This piece joins one finger of a prosthetic hand to the palm frame. Positions are from the finger's base pivot.
- Frame: a dovetail guide, 2.2 mm deep, in a face 10 mm behind the pivot. It is 8.6 mm wide at its floor, with 60-degree flanks, open toward the palm and closed by a round end whose centre lies 0.5 mm below the pivot. The floor has a 1.9 mm dimple at that height.
- Finger segment: two ears with 9.8 mm between them, on a 2.5 mm pivot that runs in bushes 3.5 mm outside and 1.7 mm long. It turns 90 degrees.
- Drive link: 4 mm thick, on a fixed 2 mm pin 4.1 mm behind and 6.2 mm below the pivot.
- Return spring round the pivot: 7 mm across, 5.6 mm wide, with a 4 mm leg to the rear.
- Drive nut, pinned to the drive link through a clevis link: 5.95 mm across, sliding fore and aft on an axis 12.8 mm below the pivot. It runs under this piece, and in the fist it stands behind the guide.
- Loads: 38 N pulling forward; up to about 900 N at the link's pin.
- A workshop must be able to remove the finger from the palm side. 800 a year.

The dovetail and the two pivots must keep their places to each other, and the piece shows on the hand, so it is milled from 6061 and polished, with both pivots reamed in a jig.

It is 9.4 mm wide, 0.2 mm clear of each ear. A 4.2 mm slot takes the link and leaves cheeks of 2.6 mm at its pin: 900 / (2 x 2.6 x 2) = 87 MPa of bearing pressure, well inside the alloy's strength. Round the base pivot the slot widens to 6 mm for the spring, which leaves 1.7 mm for each bush. The slot's roof holds the spring's rear leg.

The tenon has 0.04 mm of play on each flank and slides up to the guide's round end. An M3 thread from the foot meets a 2.6 mm cross hole. There a cone-point screw drives a 2.5 mm ball into the frame's dimple, so one screw frees the knuckle once the nut's pin is pushed out, with the finger open, and the nut is run back behind the guide. The clevis link comes off with the finger; left on the nut, it would still reach under the foot and block the way. The foot ends 9.6 mm below the pivot, 0.2 mm above the nut. A domed nose covers the joint from above.

The part in build123d (millimetres):

```python
"""Knuckle."""

import math
from collections import namedtuple
from build123d import *

Drilled = namedtuple("Drilled", "at along d depth tap ream sink pitch", defaults=(0, 0, 0, 0))
COARSE = {2: 0.4, 2.5: 0.45, 3: 0.5, 4: 0.7}
X, Y, Z = Vector(1, 0, 0), Vector(0, 1, 0), Vector(0, 0, 1)
PIN = 2
PRESS = 0.015
BOND = 0.03
BUSH_D = 3.5
LINK_PIVOT = complex(-4.1, -6.2)
LINK_GAP = 4.2
KNUCKLE_ROOT, KNUCKLE_R, KNUCKLE_AXIS, KNUCKLE_W = -10, 6, 3.4, 9.4
NOSE_FROM, NOSE_TIP, KNUCKLE_FOOT, KNUCKLE_FRONT, KNUCKLE_LEDGE = -3, 4.4, -9.6, 3.2, 3.2
DOVETAIL_W, DOVETAIL_DEEP, DOVETAIL_ANGLE, DOVETAIL_TOP, DOVETAIL_PLAY = 8.6, 2.2, 60, -0.5, 0.04
LOCK_BALL_Z = -0.5
LOCK_SCREW_X = -9.3
SPRING_WIRE = 0.6
SPRING_R = 3.2
SPRING_LEGS = (4, 10)
COIL_GAP = 6
COIL_FLOOR = -3.8
SPRING_SEAT = SPRING_R + SPRING_WIRE / 2
KNUCKLE_SLOT_END = -7.1
KNUCKLE_HOLES = [Drilled((0, KNUCKLE_W / 2, 0), -Y, BUSH_D + BOND, 12.5, ream=10.4), Drilled((LINK_PIVOT.real, KNUCKLE_W / 2, LINK_PIVOT.imag), -Y, PIN - PRESS, 12, ream=10.4),
                 Drilled((LOCK_SCREW_X, 0, KNUCKLE_FOOT), Z, 3, 11, tap=9.6),
                 Drilled((KNUCKLE_ROOT - DOVETAIL_DEEP + 0.1, 0, LOCK_BALL_Z), X, 2.6, 3)]


def pitch_of(hole):
    return hole.pitch or COARSE[hole.d]


def block(x, y, z):
    return Solid.make_box(x[1] - x[0], y[1] - y[0], z[1] - z[0], Plane((x[0], y[0], z[0])))


def turned(profile):
    """The solid that an outline of (radius, z) sweeps about z."""
    with BuildPart() as part:
        with BuildSketch(Plane.XZ):
            Polygon(*profile, align=None)
        revolve(axis=Axis.Z)
    return part.part


def drillings(holes):
    """What drill, tap and countersink take out; threads stand at their major diameter."""
    out = []
    for h in holes:
        r, core = h.d / 2, (h.d - pitch_of(h)) / 2 if h.tap else h.d / 2
        mouth = [(h.sink / 2, -0.3), (h.sink / 2, 0), (r, h.sink / 2 - r)] if h.sink else [(r, -0.3)]
        thread = [(r, h.tap), (core, h.tap)] if h.tap else []
        out.append(Plane(Vector(h.at), z_dir=h.along) * turned([(0, -0.3), *mouth, *thread, (core, h.depth), (0, h.depth + 0.6 * core)]))
    return out


CUT = Mode.SUBTRACT


def dovetail_outline(x, play, foot):
    half = DOVETAIL_W / 2 - play - (x - KNUCKLE_ROOT + DOVETAIL_DEEP) / math.tan(math.radians(DOVETAIL_ANGLE))
    a, b, c, d, e = ((x, *p) for p in ((-half, foot), (-half, DOVETAIL_TOP), (0, DOVETAIL_TOP + half), (half, DOVETAIL_TOP), (half, foot)))
    return Wire([Edge.make_line(a, b), Edge.make_three_point_arc(b, c, d), Edge.make_line(d, e)])


def dovetail(play, foot):
    """The knuckle's tenon, or its guide: open toward the palm, with a round end as the stop."""
    return Solid.make_loft([dovetail_outline(x, play, foot).close() for x in (KNUCKLE_ROOT - DOVETAIL_DEEP + 2.5 * play, KNUCKLE_ROOT + 0.3)], ruled=True)


with BuildPart() as part:
    with BuildSketch(Plane.XY.offset(KNUCKLE_AXIS)):
        with BuildLine():
            Polyline((NOSE_FROM, KNUCKLE_R), (KNUCKLE_ROOT, KNUCKLE_R), (KNUCKLE_ROOT, 0), (NOSE_TIP, 0))
            Bezier((NOSE_TIP, 0), (NOSE_TIP, KNUCKLE_R), (NOSE_FROM, KNUCKLE_R), weights=[1, math.sqrt(0.5), 1])
        make_face()
    revolve(axis=Axis((0, 0, KNUCKLE_AXIS), X))
    add([block((-20, 10), y, (-10, KNUCKLE_LEDGE)) for y in ((KNUCKLE_W / 2, 9), (-9, -KNUCKLE_W / 2))], mode=CUT)  # room for the segment's ears
    with BuildSketch(Plane.XZ) as cheeks:
        Polygon((KNUCKLE_ROOT, KNUCKLE_FOOT), (-2.8, KNUCKLE_FOOT), (KNUCKLE_FRONT, -1.2), (KNUCKLE_FRONT, KNUCKLE_LEDGE), (KNUCKLE_ROOT, KNUCKLE_LEDGE), align=None)
        fillet(cheeks.vertices().filter_by(lambda v: v.X > KNUCKLE_ROOT + 1), 2.6)
    extrude(amount=KNUCKLE_W / 2, both=True)
    add(block((KNUCKLE_SLOT_END, 10), (-LINK_GAP / 2, LINK_GAP / 2), (-15, SPRING_SEAT)), mode=CUT)  # takes the link
    with BuildSketch(Plane.XY.offset(COIL_FLOOR)):  # takes the return spring
        SlotCenterToCenter(2 * SPRING_LEGS[0], COIL_GAP)
    extrude(amount=SPRING_SEAT - COIL_FLOOR, mode=CUT)
    add(dovetail(DOVETAIL_PLAY, KNUCKLE_FOOT))
    add(drillings(KNUCKLE_HOLES), mode=CUT)

result = part.part
```
